Hydrogen at 35 bar, 50 at proof, must stay inside each cathode of an electrolyzer, and water at 3 bar inside its channels; this seal does both, at 5 to 80 °C, and 13,800 are needed a year. It lies within the walls of a hard frame 0.9 mm thick: from the centre, a window of 186 × 116 mm with 7 mm corners and a 9 mm wide bay, the edges of its mouth rounded to 1 mm, with its round end centred on (−101, 16.5), two rows of eight 16 mm holes at 22 mm pitch, y = ±69, and a 10 mm hole at (−101, 32.5), all joined to the window by 1 mm slits. In the window the clamped gap is 0.9 mm, at the holes 1.1 mm, as a 0.2 mm film below is cut away there; carbon paper of 180 × 110 mm with 2 mm corners must be centred, with a way for gas round it to the bay, and the 12 and 6 mm channels inside the holes must stay open.

One rubber piece seals the cathode and all seventeen channels, so no loose rings have to be placed in 13,800 cells. It is FKM, which lets little hydrogen through and lasts at 80 °C, cured onto the frame's walls. Pressure from inside pushes it against those walls, so it can't be blown out where they back it. At the sixteen slits to the water holes the band has no wall behind it: there only the bond on both sides of each tie, 3 mm long, keeps the hydrogen out of the water. At proof it bears 5 × 1 / (2 × 3) = 0.8 MPa in shear. A sound bond carries that, a bare patch may not, so the slits' walls must be clean and primed before the rubber is moulded.

The band is 2 mm wide and 1.15 mm high, and is squeezed by 0.25 mm, or 22%. It then widens by about 2 × (1.15 / 0.9 − 1) = 0.56 mm. As it starts 1 mm from the paper, a gutter of over 0.4 mm stays open along the sides for the gas. At the corners its 5 mm inner radius comes within 0.2 mm of the paper and centres it. Once squeezed, the band closes that gap, so at the four corners the gas passes through the porous paper instead.

The rings are 1.5 mm wide and 1.35 mm high, to reach through the film, and are squeezed by 19%. They widen by about 0.3 mm and stand 0.5 mm back from the bores, so the channels stay clear. Ties 1 mm wide fill the frame's slits.

The part in FreeCAD (millimetres):

```python
"""Cell seal. Vulcanised onto the frame's walls, against which the pressure drives it; drawn at its free height.
The band bears on the membrane; the rings pass through its rim and seal on titanium at both ends."""

import FreeCAD as App
import Part
from FreeCAD import Vector

ROD_PITCH_Y = 65
SEPARATOR_T, CHANNEL_T, COVER_FRAME_T, MEMBRANE_T, CATHODE_T = 0.4, 0.8, 0.4, 0.2, 0.9
ACTIVE_L = 180
ACTIVE_W = 110
WATER_HOLE, WATER_HOLES, WATER_PITCH, WATER_Y = 12, 8, 22, 69  # supply and return channels
GAS_HOLE, GAS_X, GAS_Y = 6, -101, ROD_PITCH_Y / 2  # hydrogen channel
GAS_SPAN = 16
GAS_OPENING_AT = (GAS_X, GAS_Y - GAS_SPAN)
SEAL_BAND, SEAL_RING, SEAL_BAY = 2, 1.5, 5  # 3 of frame or more stand between the cathode's band and any ring
SQUEEZE = 0.25  # of seal and carbon paper: 22% in the cathode, 19% in the rings
GUTTER, SEAL_ROOM = 1, 0.5  # the band bulges 0.56 inward; the rest of the gutter leads hydrogen to the bay
GUTTER_R = 5  # the band's corners centre the carbon paper
TIE_W = 1  # the rubber reaches each ring through a slit, which it plugs: 0.8 MPa on its bond at the proof
POROUS_LEVEL = SEPARATOR_T + CHANNEL_T
MEMBRANE_LEVEL = POROUS_LEVEL + COVER_FRAME_T
CATHODE_LEVEL = MEMBRANE_LEVEL + MEMBRANE_T
CELL_PITCH = CATHODE_LEVEL + CATHODE_T


def water_channels():
    xs = [(i - (WATER_HOLES - 1) / 2) * WATER_PITCH for i in range(WATER_HOLES)]
    return [(x, y) for x in xs for y in (-WATER_Y, WATER_Y)]


def channel_discs(z, height, room=0):
    """The water channels and the hydrogen channel, each wider by so much all round."""
    discs = [Part.makeCylinder(WATER_HOLE / 2 + room, height, Vector(x, y, z)) for x, y in water_channels()]
    discs.append(Part.makeCylinder(GAS_HOLE / 2 + room, height, Vector(GAS_X, GAS_Y, z)))
    return discs


def cathode_room(z, height, room=0):
    """The carbon paper's place, its gutter and the bay under the next separator's opening, wider by so much all round."""
    rim, bay_y = GUTTER + room, GAS_OPENING_AT[1]
    left, front = -ACTIVE_L / 2 - rim, -ACTIVE_W / 2 - rim
    bay_r = SEAL_BAY / 2 + room

    outline = Part.makeBox(-2 * left, -2 * front, height, Vector(left, front, z))
    upright = [e for e in outline.Edges if e.BoundBox.ZLength > height / 2]
    outline = outline.makeFillet(GUTTER_R + room, upright)

    bay = Part.makeBox(-GAS_X, 2 * bay_r, height, Vector(GAS_X, bay_y - bay_r, z))
    bay_end = Part.makeCylinder(bay_r, height, Vector(GAS_X, bay_y, z))
    outline = outline.multiFuse([bay, bay_end]).removeSplitter()

    mouth = [
        e for e in outline.Edges
        if e.BoundBox.ZLength > height / 2
        and abs(e.CenterOfMass.x - left) < 0.01
        and abs(abs(e.CenterOfMass.y - bay_y) - bay_r) < 0.01
    ]
    return outline.makeFillet(SEAL_BAND + GUTTER - room, mouth)


def seal_ties(height):
    ties = [
        Part.makeBox(TIE_W, 2 * WATER_Y, height, Vector(x - TIE_W / 2, y, 0))
        for x, y in water_channels() if y < 0
    ]
    ties.append(Part.makeBox(TIE_W, GAS_SPAN, height, Vector(GAS_X - TIE_W / 2, GAS_OPENING_AT[1], 0)))
    return ties


band = cathode_room(0, CATHODE_T + SQUEEZE, SEAL_BAND)
rings = channel_discs(-MEMBRANE_T, MEMBRANE_T + CATHODE_T + SQUEEZE, SEAL_ROOM + SEAL_RING)
seal = band.multiFuse(rings + seal_ties(CATHODE_T)).removeSplitter()

seal = seal.cut(cathode_room(-CELL_PITCH, 2 * CELL_PITCH))
seal = seal.cut(Part.makeCompound(channel_discs(-CELL_PITCH, 2 * CELL_PITCH, SEAL_ROOM)))

result = seal.removeSplitter()
Part.show(result)
```
